Hoses and leads reach a moving spray-gun carriage through an energy chain. This part carries the chain's moving end beside the carriage.

Datum: the top of the carriage plate and the guide rail's axis, with y toward the wall.

- The plate's edge is at y −66 mm. It has two M5 threads at y −50 mm, 20 mm apart along the rail.
- The chain is 60 mm wide, centred at y −92 mm. Its end plate lies level, 78 mm above the carriage plate, and has two 5.5 mm holes 30 mm apart across the chain, midway between the plate's two threads along the rail.
- The chain's end is held with M5 screws and nuts, and the nuts must be within reach.
- Chain and hoses pull with up to 50 N in any direction.
- Rain and paint mist.
- 30 a year.

The chain's end lies outside the plate and above it, so the part has to reach out and up. A 40 mm wide strip of 4 mm 304, laser-cut and bent twice, does both as a C that opens toward the wall.

The foot is screwed to the plate at y −50 mm and runs out to an upright at y −134 mm, 8 mm clear of the chain's outer side. From its top a shelf comes back under the chain at 78 mm. Since the C is open toward the carriage, a spanner reaches the nuts below the shelf.

A 50 N downward pull at the chain's centre bends the upright with 50 × 40 = 2 N·m, or 19 MPa. A pull toward the wall and up is the worst: it bends the foot at its screws with 50 × 87 = 4.35 N·m, or 56 MPa in the 29 mm of width that the two holes leave, which 304 bears easily, and the shelf moves less than 1 mm. Pulled along the rail, the foot twists over its free 66 mm and the upright over its height, and the shelf moves about 0.4 mm, which the chain does not notice. Thinner sheet would save little, and the twist rises with the inverse cube of the thickness.

CAD program (CadQuery, mm):

```python
"""Chain post."""

import cadquery as cq

FRAME_W = 1100
POST = 40
POST_Y = (FRAME_W - POST) / 2
SWEEP_Y = POST_Y
BEAM_H = 35
BEAM_Z = 1000
BEAM_TOP = BEAM_Z + BEAM_H
GUIDE_H = 30
BAR_H = 35
BOOM_Z = BEAM_TOP + GUIDE_H + BAR_H
BOOM_H = 80
WING_T = 6
BOOM_TOP = BOOM_Z + BOOM_H
CARRIAGE_T = 10
CARRIAGE_Z = BOOM_TOP + GUIDE_H
CARRIAGE_TOP = CARRIAGE_Z + CARRIAGE_T
CHAIN_R = 95
CHAIN_H = 40
CHAIN_SCREW_Y = 15
BOOM_CHAIN_Y = 438
CHAIN_POST_X = 80
CHAIN_POST_T = 4
SHEET_T = 2  # the tray under the chain's lower run
BOOM_CHAIN_Z = BOOM_Z + WING_T + SHEET_T + CHAIN_H / 2 + CHAIN_R
CLEAR = {3: 3.4, 4: 4.5, 5: 5.5, 6: 6.6, 8: 9, 10: 11, 12: 13, 16: 17.5}
BEND = 1.5  # inside radius of a bend, in thicknesses

CHAIN_POST_SCREWS = [(CHAIN_POST_X + s * 10, -50) for s in (-1, 1)]

t, y, top = CHAIN_POST_T, BOOM_CHAIN_Y - SWEEP_Y, BOOM_CHAIN_Z + CHAIN_R - CHAIN_H / 2 - CARRIAGE_TOP

post = (
    cq.Workplane("YZ")
    .polyline([
        (y + 24, top), (y - 42, top), (y - 42, 0), (-40, 0),
        (-40, t), (y - 42 + t, t), (y - 42 + t, top - t), (y + 24, top - t),
    ])
    .close()
    .extrude(20, both=True)
)

# bends: inside, then outside
post = post.edges("|X").filter(lambda e: abs(e.Center().y - (y - 42 + t)) < 0.01).fillet(BEND * t)
post = post.edges("|X").edges("<Y").fillet((BEND + 1) * t)

# screw holes in the top and bottom flanges
post = (
    post.copyWorkplane(cq.Workplane("XY", origin=(0, 0, top)))
    .pushPoints([(0, y + s * CHAIN_SCREW_Y) for s in (-1, 1)])
    .hole(CLEAR[5], t)
    .copyWorkplane(cq.Workplane("XY", origin=(0, 0, t)))
    .pushPoints([(x - CHAIN_POST_X, v) for x, v in CHAIN_POST_SCREWS])
    .hole(CLEAR[5], t)
)

result = post
```
